- Face of the device that unlocks and takes away a wafer pod's door, to SEMI E62.
- Datum: the middle of the door's outer face; x across, z up.
- Door: 365 x 307, 1.3 kg. Afterwards a robot grips it by its left and right edges, reaching 5 over both faces.
- Two latch keys at x ±129 turn 90° with 1 N m. Shank 9.95, in a bush 12 x 8; collar 14 across and 1.95 thick, which must not touch the door. A crank fixed to the shank behind the plate sits 8.15 from the collar.
- Two locating pins with M6 studs 9 long, at (70, 105) and (-70, -105).
- Behind: a carrier 60 from the door, with M5 threads at (±65, 65) and (0, -65). A small rail needs M3 threads at (±20, -25), and the keys' actuator at (8, 69) and (32, 69).
- The pod is pressed on with 188 N.
- Clean dry air. 20 a year.

Keys and pins must enter the door together, so their places matter more than strength. All are cut in one flat 6061 tooling plate, milled and then anodised.

- **340 x 300, corners rounded to 25.** The plate stays 12.5 inside the door's left and right edges. The robot's jaws reach in 5, which leaves them 7.5 clear.
- **10 thick.** A recess 15 across and 2.5 deep takes each key's collar. The 8 long bush is pressed in flush with the recess's floor, and so stands 0.5 out at the back. The key has 0.15 of end play: with a recess only 2 deep and the bush flush at the back, its collar could slide 0.1 out of the face and rub on the door. Here the crank stops on the bush, and the collar stays at least 10.5 - 8.15 - 1.95 = 0.4 below the face. This sets the key 0.5 further from the door, so its designer is asked for a neck 0.5 longer, to keep its reach into the door. The pins' 9 mm studs also fit.
- **Bush seats reamed to 12.** The bushes press in and hold the keys square to the door.
- **Three M5 countersinks in the front.** Long screws run through spacers to the carrier, and their heads stay out of the door's way. Three points cannot rock.
- **M3 threads for rail and actuator.** The key drive sits directly on the plate that holds the keys, so it stays in line with them.

The part in build123d (millimetres):

```python
"""Opener plate."""

from build123d import *

def span(size, middle=0):
    return (middle - size / 2, middle + size / 2)


def grid(xs, ys, zs=0):
    """All points of those coordinates; each is a number or several."""
    xs, ys, zs = (v if isinstance(v, (tuple, list)) else (v,) for v in (xs, ys, zs))
    return [(x, y, z) for x in xs for y in ys for z in zs]


PY = (0, 1, 0)
KEYS_X = span(258)
DOOR_PINS = [(70, 0, 105), (-70, 0, -105)]
OPENER_W = 340
OPENER_H = 300
OPENER_T = 10
OPENER_POSTS = [(-65, 0, 65), (65, 0, 65), (0, 0, -65)]
CAM_RAIL_Z = -25
CAM_RAIL_HOLES = span(40)
KEY_MOTOR_HOLES = grid((8, 32), 0, 69)
ADD, CUT = Mode.ADD, Mode.SUBTRACT
CLEAR = {3: 3.4, 4: 4.5, 5: 5.5, 6: 6.6, 8: 9, 10: 11, 12: 13.5}


def facing(at, way, across=None):
    """A place whose z points that way."""
    return Location(Plane(origin=at, z_dir=way, x_dir=across))


def block(xs, ys, zs, r=0, about=Axis.Z, mode=ADD):
    """A box between limits, its edges along one axis rounded."""
    (x0, x1), (y0, y1), (z0, z1) = sorted(xs), sorted(ys), sorted(zs)
    box = Solid.make_box(x1 - x0, y1 - y0, z1 - z0, Plane((x0, y0, z0)))
    add(box.fillet(r, box.edges().filter_by(about)) if r else box, mode=mode)


def boss(d, points, way, length, mode=ADD):
    with Locations(*[facing(p, way) for p in (points if isinstance(points, list) else [points])]):
        Cylinder(d / 2, length, align=(Align.CENTER, Align.CENTER, Align.MIN), mode=mode)


def drill(d, points, way, depth):
    boss(d, points, way, depth, CUT)


def countersink(size, points, way, depth):
    """Clear holes for ISO 10642 heads."""
    drill(CLEAR[size], points, way, depth)
    drill(2.24 * size + 0.1, points, way, 0.05)
    with Locations(*[facing(p, way) for p in points]):
        Cone(1.12 * size, size / 2, 0.62 * size, align=(Align.CENTER, Align.CENTER, Align.MIN), mode=CUT)


with BuildPart() as plate:
    block(span(OPENER_W), (0, OPENER_T), span(OPENER_H), 25, Axis.Y)
    drill(12, grid(KEYS_X, 0), PY, OPENER_T)
    drill(15, grid(KEYS_X, 0), PY, 2.5)  # for the keys' collars; the bushes are pressed in flush with this floor
    drill(6, DOOR_PINS, PY, OPENER_T)
    countersink(5, OPENER_POSTS, PY, OPENER_T)
    drill(3, grid(CAM_RAIL_HOLES, 0, CAM_RAIL_Z) + KEY_MOTOR_HOLES, PY, OPENER_T)

result = plate.part
```
